- Holds a slotted optical sensor over a worm wheel's vane. On one of the two axes it also turns a slip ring's drive tube.
- Datum: the wheel's axis, and the top face of the worm's carrier (Z = 0), which lies on the -X side.
- Carrier: M4 threads at X = -68, Y = ±21.5. Its own M5 cap screws, heads 8.5 mm, go in from above at X = -68, Y = ±11 and ±31 after this part is fitted.
- Sensor: centre at X = -30, Y = 0. Its 12 x 6.3 mm body hangs below, long side on X; its ears are 3.1 mm thick, with M3 screws 19 mm apart on X.
- Tube: on the axis, 12 mm, with flats 10.5 mm apart facing ±X, up to Z = 3. Only light drag.
- Room: a shaft's end at Z = -1, a cover at Z = 9. On the axis with the tube, a motor takes the cover's place over X = -84 to -28: its underside is at Z = 9, and comes down to Z = 7 when the motor is lowered to fit its belt.
- 4,000 a year.

Everything that this part meets lies in or near one plane, so it is a flat plate: S235, laser cut, drilled and tapped, then zinc plated.

The thickness is 2 mm. That gives the sensor's M3 screws four turns of thread without nuts, which hold so light a sensor, and the stack of plate, ears and button heads is 2 + 3.1 + 1.65 = 6.75 mm of the 9 available. Under the lowered motor, at Z = 7, that leaves 0.25 mm. A plate of 2.5 mm would give a fifth turn, but its stack of 7.25 mm is 0.25 mm too much: the motor would land on the sensor's screw at X = -39.5.

The back is 52 mm wide for the two M4 screws. Two 10 mm holes let the inner carrier screws pass, and the outer ones clear the sides. From there an arm 22 mm wide reaches over the worm to the wheel's axis.

The sensor's body drops through a 12.5 x 7.8 mm window. On the axis, an opening 10.8 mm between its flats takes the tube with 0.15 mm on each side. The other axis leaves that opening unused, and one pattern serves both.

The model, in CadQuery:

```python
"""Sensor bridge."""

import cadquery as cq

CENTRES = 47
CARRIER_BACK = 28
SPINE = 21
CARRIER_SCREWS = (-31, -11, 11, 31)
BRIDGE_SCREWS = (-21.5, 21.5)
VANE_R = 30
BRIDGE_T, SENSOR_PITCH, SENSOR_BODY = 2, 19, (12, 6.3, 10.8)  # thin enough for the sensor's screws to clear the lowered motor
TUBE_D = 12
TUBE_FLATS = 10.5

DECK_SCREWS = [(-CENTRES - SPINE, v) for v in CARRIER_SCREWS]
SENSOR_SCREWS = [(way * SENSOR_PITCH / 2 - VANE_R, 0) for way in (-1, 1)]

back, wide = -CENTRES - CARRIER_BACK - 1, BRIDGE_SCREWS[1] + 4.5
thickness = BRIDGE_T
d = 3

bridge = (
    cq.Workplane("XY")
    .polyline([(back, -wide), (-60, -wide), (-38, -11), (11, -11), (11, 11), (-38, 11), (-60, wide), (back, wide)])
    .close()
    .extrude(thickness)
)
bridge = bridge.edges("|Z").filter(lambda e: e.Center().x < -50).fillet(4)
bridge = bridge.edges("|Z").filter(lambda e: e.Center().x > -40).fillet(10)

sensor = (
    cq.Workplane("XY")
    .center(-VANE_R, 0)
    .rect(SENSOR_BODY[0] + 0.5, SENSOR_BODY[1] + 1.5)
    .extrude(thickness)
    .edges("|Z")
    .fillet(0.6)
)

# takes the drive tube's flats
tube = (
    cq.Workplane("XY")
    .circle(TUBE_D / 2 + 0.4)
    .extrude(thickness)
    .intersect(cq.Workplane("XY").rect(TUBE_FLATS + 0.3, 2 * TUBE_D).extrude(thickness))
)

result = (
    bridge.cut(sensor)
    .cut(tube)
    .faces(">Z")
    .workplane(origin=(0, 0, 0))
    .pushPoints([(-CENTRES - SPINE, v) for v in BRIDGE_SCREWS])
    .hole(4.5)
    .faces(">Z")
    .workplane(origin=(0, 0, 0))
    .pushPoints(DECK_SCREWS[1:3])
    .hole(10)
    .faces(">Z")
    .workplane(origin=(0, 0, 0))
    .pushPoints(SENSOR_SCREWS)
    .hole(d)
)
```
